At the centre of a regulator's diaphragm, this part clamps the 1.1 mm web, which has a Ø10 hole, under a Ø36 steel plate 1 mm thick with a Ø10.2 hole, and vents air when outlet pressure is too high. Measured from the web's underside, the floor of the Ø51 chamber lies 5 mm below and is largely open inside Ø33, with a pocket 21 mm wide breaking that edge on one side, and a Ø3 stem ends 1 mm below in a 45° point with a Ø1.8 tip. The part pushes the stem down with up to 62 N, must stop on the floor after 2 mm, where the main spring loads it with up to 1.03 kN when the air is off, and rises 1.2 mm off the stem to vent; 60,000 a year, in air with traces of oil at −5 to 60 °C.

The valve's opening is set by a thickness: a 3 mm disc under the web leaves 5 − 3 = 2 mm to the chamber floor. Except at the pocket, the Ø36 disc overlaps the floor's Ø33 opening by at least 1.5 mm, so it lands there and does not drop in.

A 45° hollow cone, Ø5.8 at its mouth, catches the stem and centres it on a Ø1.8 vent hole. The stem's point bears on π × (1.5² − 0.9²) = 4.5 mm², so 62 N gives about 14 MPa. Acetal takes that and is soft enough to seal against a metal point.

A Ø10 hub passes through web and plate. It is moulded with a tube on top, which is staked into a head of Ø13 after fitting, so no nut or screw is needed. The head can be light, because the spring above and the air below already press the stack together.

Disc, cone and hub all draw along one axis, so the mould needs no slides.

CAD program (build123d, mm):

```python
"""Relief seat. The web's underside lies at Z = 22.5 (RECESS_Z), with the plate above it."""

from build123d import *

RECESS_Z = 22.5
DISC_R = 18
DISC_T = 3
WEB_T = 1.1
WEB_BORE = 5
PLATE_Z = RECESS_Z + WEB_T
PLATE_T = 1
STEM_TIP = 21.5


def outline(points):
    """A closed outline; a third number rounds that corner."""
    with BuildSketch() as sketch:
        Polygon(*[p[:2] for p in points], align=None)
        for x, y, radius in (p for p in points if len(p) == 3):
            fillet(sketch.vertices().sort_by_distance((x, y, 0))[0], radius)
    return sketch.sketch


def turned(points, mode=Mode.ADD, at=Pos(), arc=360):
    """Revolves (radius, height) points about the Z axis of a place."""
    return revolve(at * (Plane.XZ * outline(points)), Axis.Z.located(at), arc, mode=mode)


staked = True

low, top = RECESS_Z - DISC_T, PLATE_Z + PLATE_T
head = [(6.5, top), (6.2, top + 1.5), (3, top + 1.5)] if staked else [(4.95, top + 3), (3, top + 3)]
with BuildPart() as seat:
    turned([(2.9, low), (DISC_R, low), (DISC_R - 0.1, RECESS_Z, 0.5), (WEB_BORE, RECESS_Z), (WEB_BORE, top), *head, (2.9, top - 1),
            (0.9, top - 1), (0.9, STEM_TIP)])

result = seat.part
```
